A robot's push rod ends in a clevis with an 8.2 mm gap and an 8 mm pin, and this part connects it to a car's accelerator pad with 175 N of push. The pin passes through a spherical bearing, 16 mm outside and 5 mm wide there, which this part must hold by itself. The pad may stand aside or askew, so the part has to rock 8° either way in the clevis, whose jaws reach 10 mm past the pin. A bar behind the pad pulls the part on, with M5 threads 24 and 32 mm either side of the middle. Cars differ, nothing may be drilled, and 60 a year are made.

The rocking sets the tongue. It is 5 mm thick, the same as the bearing, with an eye of 11 mm radius. At 8° its edge reaches 11 × sin 8° + 2.5 × cos 8° = 4.0 mm from the middle, just inside the clevis's 4.1 mm. An eye of 12 mm radius would touch.

The bearing's seat is bored 15.97 mm, so the press alone holds the ring, and 3 mm of metal remains round it. The pin stands 32 mm off the pad, which leaves 14 mm between the jaws and the foot.

The foot is 78 × 30 × 8 mm, with four plain holes to match both pairs of threads in the bar. Foot and tongue are milled from one block of 6061-T6. Leaning 8°, the push bends the tongue's root with only 175 × sin 8° × 24 / (22 × 5² / 6) = 6 MPa.

The model, in FreeCAD:

```python
"""Accelerator shoe. Clamped on the accelerator pedal. The spherical bearing in its eye lets the pedal stand aside or askew."""

import FreeCAD as App
import Part
from FreeCAD import Vector

CLEARANCE = {3: 3.4, 4: 4.5, 5: 5.5, 6: 6.6, 8: 9}
LEAD_IN = 0.5
SHOE_W, SHOE_H, SHOE_T, SHOE_STAND, SHOE_HOLES = 78, 30, 8, 32, (24, 32)  # for pads of 27 to 59 wide
SWIVEL_D = 16
SWIVEL_W = 5
SWIVEL_SEAT = SWIVEL_D - 0.03  # P7: the press alone holds the bearing in the shoe's eye
SHOE_EYE_R = 11


def drilled(places, d, depth):
    return [Part.makeCylinder(d / 2, depth, place, Vector(0, 0, -1)) for place in places]


def seat(point, way, d, depth):
    """A bore with a lead-in."""
    lead_in = Part.makeCone(d / 2 + LEAD_IN, d / 2, LEAD_IN, point, way)
    bore = Part.makeCylinder(d / 2, depth - LEAD_IN, point + way * LEAD_IN, way)
    return lead_in.fuse(bore)


def pairs(offsets):
    return [(side * x, 0) for x in offsets for side in (-1, 1)]


def shoe_plate():
    plate = Part.makeBox(SHOE_W, SHOE_H, SHOE_T, Vector(-SHOE_W / 2, -SHOE_H / 2, 0))
    corners = [e for e in plate.Edges if e.BoundBox.ZLength > SHOE_T / 2]
    return plate.makeFillet(4, corners)


def shoe_tongue():
    x = -SWIVEL_W / 2
    foot_left = Vector(x, -SHOE_EYE_R, SHOE_T)
    foot_right = Vector(x, SHOE_EYE_R, SHOE_T)
    eye_right = Vector(x, SHOE_EYE_R, SHOE_STAND)
    eye_top = Vector(x, 0, SHOE_STAND + SHOE_EYE_R)
    eye_left = Vector(x, -SHOE_EYE_R, SHOE_STAND)
    profile = Part.Wire([
        Part.LineSegment(foot_left, foot_right).toShape(),
        Part.LineSegment(foot_right, eye_right).toShape(),
        Part.Arc(eye_right, eye_top, eye_left).toShape(),
        Part.LineSegment(eye_left, foot_left).toShape(),
    ])
    return Part.Face(profile).extrude(Vector(SWIVEL_W, 0, 0))


part = shoe_plate().fuse(shoe_tongue()).removeSplitter()
for hole in drilled([Vector(x, y, SHOE_T) for x, y in pairs(SHOE_HOLES)], CLEARANCE[5], SHOE_T):
    part = part.cut(hole)
part = part.cut(seat(Vector(SWIVEL_W / 2, 0, SHOE_STAND), Vector(-1, 0, 0), SWIVEL_SEAT, SWIVEL_W))

result = part.removeSplitter()
Part.show(result)
```
